A laser head is a tower of blocks. The uppermost holds the fibre's receiver at the right height over the collimating lens and presses the lens's spacer home. Datum: the beam's axis on the top face of the lens block below.

- Lens block: 54 mm square, M5 threads 12 deep at (±21.5, ±21.5). A spacer ring Ø38 lies on the lens's O-ring and centres the two blocks. It stands 4.4 mm out while loose, and 4 mm once the O-ring is squeezed from 2 to 1.6 mm.
- Fibre receiver: flange Ø47, pilot Ø30 × 5, four M3 holes on a Ø38 circle, the first on x. The fibre's end lies 29 mm above the flange's seat and must be 81 mm above the datum.
- The beam needs at least Ø26.
- Builders fix small accessories to three sides with two M4 screws 20 mm apart, 29 mm above the datum.
- Dust must stay out of the beam's way.
- 400 a year.

The fibre's height sets the block's: 81 - 29 = 52 mm. The block continues the 54 mm square of its neighbour and is milled from 6061-T6 bar.

A Ø30 bore runs right through. Its upper end centres the receiver's pilot, and its walls enclose the beam. In the underside, a seat Ø38.1 × 4 fits over the spacer. It centres the block on the lens and presses the ring down by 0.4 mm as the blocks close.

Four Ø5.5 holes in the corners run the whole height, so long M5 screws clamp this block to the next from above, with 2.75 mm of metal outside them. The receiver's M3 threads are 8 deep.

The accessory threads are M4 and only 5 deep, on three sides, so they end far short of the bore and let no dust in.

CAD program (CadQuery, mm):

```python
"""Top block. The beam's axis is z; the datum, the top face of the lens block, lies at z = -22."""

import cadquery as cq

PITCH = {3: 0.5, 4: 0.7}
CLEAR = {5: 5.5}  # ISO 273, medium
TAP_ROOM = 2.5  # pitches drilled past a blind thread


def tapped(points, m, depth):
    """Blind threads, with their core holes, at the points on the stack."""
    return points.cboreHole(m - PITCH[m], m, depth, depth + TAP_ROOM * PITCH[m])


BLOCK, BLOCK_R, BEAM_D = 54, 3, 30
HALF = BLOCK / 2
HEAD_TOP = 30
HEAD_SEAM = -22
TIE_SCREWS = 2 * 21.5
SPARE_HOLES_Z = 7
LENS_D = 38
FIBRE_SOCKET_BOLTS_D = 38
BLOCK_EDGE = 0.4

part = (
    cq.Workplane("XY", origin=(0, 0, HEAD_SEAM))
    .box(BLOCK, BLOCK, HEAD_TOP - HEAD_SEAM, centered=(True, True, False))
    .edges("|Z")
    .fillet(BLOCK_R)
    .faces("|Z")
    .edges()
    .chamfer(BLOCK_EDGE)
)

# beam bore and spacer seat
part = part.faces("<Z").workplane(origin=(0, 0, 0)).cboreHole(BEAM_D, LENS_D + 0.1, 4)

# tie screw holes
part = part.faces(">Z").workplane(origin=(0, 0, 0)).rarray(TIE_SCREWS, TIE_SCREWS, 2, 2).hole(CLEAR[5])

# socket threads
top = part.faces(">Z").workplane(origin=(0, 0, 0))
part = tapped(top.polarArray(FIBRE_SOCKET_BOLTS_D / 2, 0, 360, 4), 3, 8)

# accessory threads
for origin, x_dir, normal in (
    ((-HALF, 0, SPARE_HOLES_Z), (0, 1, 0), (-1, 0, 0)),
    ((0, -HALF, SPARE_HOLES_Z), (1, 0, 0), (0, -1, 0)),
    ((0, HALF, SPARE_HOLES_Z), (1, 0, 0), (0, 1, 0)),
):
    side = part.copyWorkplane(cq.Workplane(cq.Plane(origin, x_dir, normal)))
    part = tapped(side.pushPoints([(-10, 0), (10, 0)]), 4, 5)

result = part
```
